The output of a micro servo turns a horn with 0.38 N m and 38 N of side load, stops at 100° each way and reports its angle; 50,000 are needed a year. Heights run from the top of a 3 mm thrust washer: a 2.02 mm plain bore from −3.3 to −0.3, a sensor rotor for a 2 mm D shaft (1.5 over the flat) from −8.6 to −6.2, a 5 × 8 × 2 mm ball bearing from 8.6, and above 11.5 a horn with a 21-tooth, 4.8 mm spline and an M2.5 screw. The driving pinion, 6.3 mm away, has 9 teeth of module 0.35 at 25°, shift +0.4, from 4.9 to 8.15, and below it on its axis are an 8.94 mm wheel from 3.4 and a 9.25 mm wheel from 0.1 to 0.9; room round the output is 10 mm wide, and two stop faces at radii of 2.9 to 4.2 mm reach up to 3.4, each parallel to the 100° line and 0.63 mm beyond it.

Horn, teeth, stop and sensor must all turn as one, so one piece of steel serves them all. Metal injection moulding forms the wheel, lug and spline. The wheel and lug are case-hardened; bearing seat, journal and flat are ground in one holding, so that they run true to each other.

The wheel has 28 teeth within 9.8 mm and is 3 mm wide, for a tooth force of 80 N. Below it the stem is at most 3.1 mm thick, since the neighbouring wheels pass within 0.3 mm of it.

The lug is a 1.3 mm rib under the wheel that reaches 4 mm out, and it points away from the other gears. The flat is ground to 1.51 mm across, 0.01 tight in the rotor, so the sensor has no lost motion.

The 4.8 mm spline lets the bearing slide on from above, against a 5.5 mm shoulder. Round the M2.5 thread 0.8 mm of steel is left, with about 33 MPa of shear at stall.

The model, in CadQuery:

```python
"""Output gear. Wheel, shaft, stop lug and spline in one; the lug and the flat are on +x.

z = 0 is the underside of the wheel, 5.2 mm above the top of the thrust washer. The heights listed from CAP_TOP to WASHER_Z run from the servo's foot, 18 mm below the top of that washer.
"""

import math
import cadquery as cq


class Gear:
    def __init__(self, module, teeth, shift, tip_d, form_d, width, pressure_angle=25):
        self.module, self.teeth, self.shift = module, teeth, shift
        self.tip_d, self.form_d, self.width = tip_d, form_d, width
        self.pressure_angle = pressure_angle


CAP_TOP = 29.4
HEIGHT = 32.3
DRAFT = 0.6
LEAD_IN = 0.3
SMALL_LEAD_IN = 0.15
ROOM = 0.1
DECK_FLOOR = 17.9
OUTPUT_WHEEL = Gear(0.35, 28, -0.87, 9.8, 8.9, 3)
BACKLASH = 0.015
OUTPUT_Z = 23.2
END_PLAY = 0.2
SPLINE = Gear(0.22, 21, -0.1, 4.8, 4.2, HEIGHT - CAP_TOP - ROOM, 30)  # 21-tooth micro servo horn
SPLINE_CHAMFER = 0.25
HORN_THREAD = 2.5
HORN_THREAD_L = 4
HORN_DRILL_D = 2.05
HORN_DRILL_L = 5
BEARING_BORE = 5
BEARING_Z = 26.6
SHOULDER_D = 5.5
SEAT_D = BEARING_BORE + 0.004
STEM_ROOT_D = 3.1
STEM_D = 2.8
JOURNAL_D = 2
STEM_END_Z, FLAT_L, FLAT_ACROSS, FLAT_GRIP = 9.7, 2.8, 1.5, 0.01  # 2 mm D shaft of the potentiometer; it slides in the rotor without play
LUG_T, LUG_R, LUG_Z = 1.3, 4, 18.5
THRUST_T = 0.3
WASHER_Z = DECK_FLOOR - 0.2


def polar(radius, angle):
    return radius * math.cos(angle), radius * math.sin(angle)


def toothed(gear, z=0):
    """The outline of an involute gear with fully rounded roots, with a tooth on +x."""
    alpha, pitch = math.radians(gear.pressure_angle), math.tau / gear.teeth
    pitch_r, form_r, tip_r = gear.module * gear.teeth / 2, gear.form_d / 2, gear.tip_d / 2
    base_r = pitch_r * math.cos(alpha)
    thickness = gear.module * (math.pi / 2 + 2 * gear.shift * math.tan(alpha)) - BACKLASH

    def roll(r):
        return math.acos(min(base_r / r, 1))

    def half_angle(r):
        return thickness / (2 * pitch_r) + math.tan(alpha) - alpha - math.tan(roll(r)) + roll(r)

    # The round of the root touches both flanks at form_r
    half_gap = pitch / 2 - half_angle(form_r)
    root_r = form_r * (math.cos(roll(form_r)) - math.sin(half_gap)) / math.cos(roll(form_r) + half_gap)
    start_r = max(base_r, form_r)
    radii = [form_r, *(start_r + (tip_r - start_r) * (k / 5) ** 1.5 for k in range(1, 6))]
    outline = cq.Workplane("XY", origin=(0, 0, z)).moveTo(*polar(form_r, -half_angle(form_r)))
    for middle in (k * pitch for k in range(gear.teeth)):
        rising = [polar(r, middle - half_angle(r)) for r in radii]
        falling = [polar(r, middle + half_angle(r)) for r in reversed(radii)]
        outline = (
            outline.spline(rising[1:], includeCurrent=True)
            .threePointArc(polar(tip_r, middle), falling[0])
            .spline(falling[1:], includeCurrent=True)
            .threePointArc(polar(root_r, middle + pitch / 2), polar(form_r, middle + pitch - half_angle(form_r)))
        )
    return outline.close()


SHAFT_TOP, SHOULDER_Z = HEIGHT - OUTPUT_Z, BEARING_Z - OUTPUT_Z
THRUST_Z, TIP_Z = WASHER_Z + THRUST_T + END_PLAY - OUTPUT_Z, STEM_END_Z - OUTPUT_Z
SPLINE_Z = SHAFT_TOP - SPLINE.width
FLAT_X = FLAT_ACROSS + FLAT_GRIP - JOURNAL_D / 2  # the flat, from the axis

chamfer_r = SPLINE.tip_d / 2 - SPLINE_CHAMFER
cone = (
    cq.Workplane("XZ")
    .polyline([(0, SPLINE_Z), (chamfer_r + SPLINE.width, SPLINE_Z), (chamfer_r, SHAFT_TOP), (0, SHAFT_TOP)])
    .close()
    .revolve(360, (0, 0), (0, 1))
)
spline = toothed(SPLINE, SPLINE_Z).extrude(SPLINE.width).intersect(cone)
wheel = toothed(OUTPUT_WHEEL).extrude(OUTPUT_WHEEL.width)

# Stem, shoulder and bearing seat
journal, seat = JOURNAL_D / 2, SEAT_D / 2
stem = (
    cq.Workplane("XZ")
    .polyline([
        (0, TIP_Z), (journal - LEAD_IN, TIP_Z), (journal, TIP_Z + LEAD_IN), (journal, THRUST_Z),
        (STEM_D / 2, THRUST_Z), (STEM_ROOT_D / 2, 0), (SHOULDER_D / 2, 0), (SHOULDER_D / 2, SHOULDER_Z),
        (seat, SHOULDER_Z), (seat, SPLINE_Z - LEAD_IN), (SPLINE.tip_d / 2, SPLINE_Z), (0, SPLINE_Z),
    ])
    .close()
    .revolve(360, (0, 0), (0, 1))
)

# Lug that meets the stops: a rib under the wheel, which points away from the other gears
lug_x = math.sqrt(LUG_R**2 - (LUG_T / 2) ** 2)
lug = (
    cq.Workplane("XY")
    .moveTo(0, -LUG_T / 2)
    .lineTo(lug_x, -LUG_T / 2)
    .threePointArc((LUG_R, 0), (lug_x, LUG_T / 2))
    .lineTo(0, LUG_T / 2)
    .close()
    .extrude(LUG_Z - OUTPUT_Z, taper=DRAFT)
)

# Flat that turns the potentiometer, with its lead-in, and the thread of the horn screw
flat = (
    cq.Workplane("XZ")
    .polyline([
        (FLAT_X - SMALL_LEAD_IN, TIP_Z), (JOURNAL_D, TIP_Z), (JOURNAL_D, TIP_Z + FLAT_L),
        (FLAT_X, TIP_Z + FLAT_L), (FLAT_X, TIP_Z + LEAD_IN),
    ])
    .close()
    .extrude(JOURNAL_D, both=True)
)

result = (
    spline.union(wheel)
    .union(stem)
    .union(lug)
    .cut(flat)
    .faces(">Z")
    .workplane(origin=(0, 0, 0))
    .cboreHole(HORN_DRILL_D, HORN_THREAD, HORN_THREAD_L, HORN_DRILL_L)
)
```
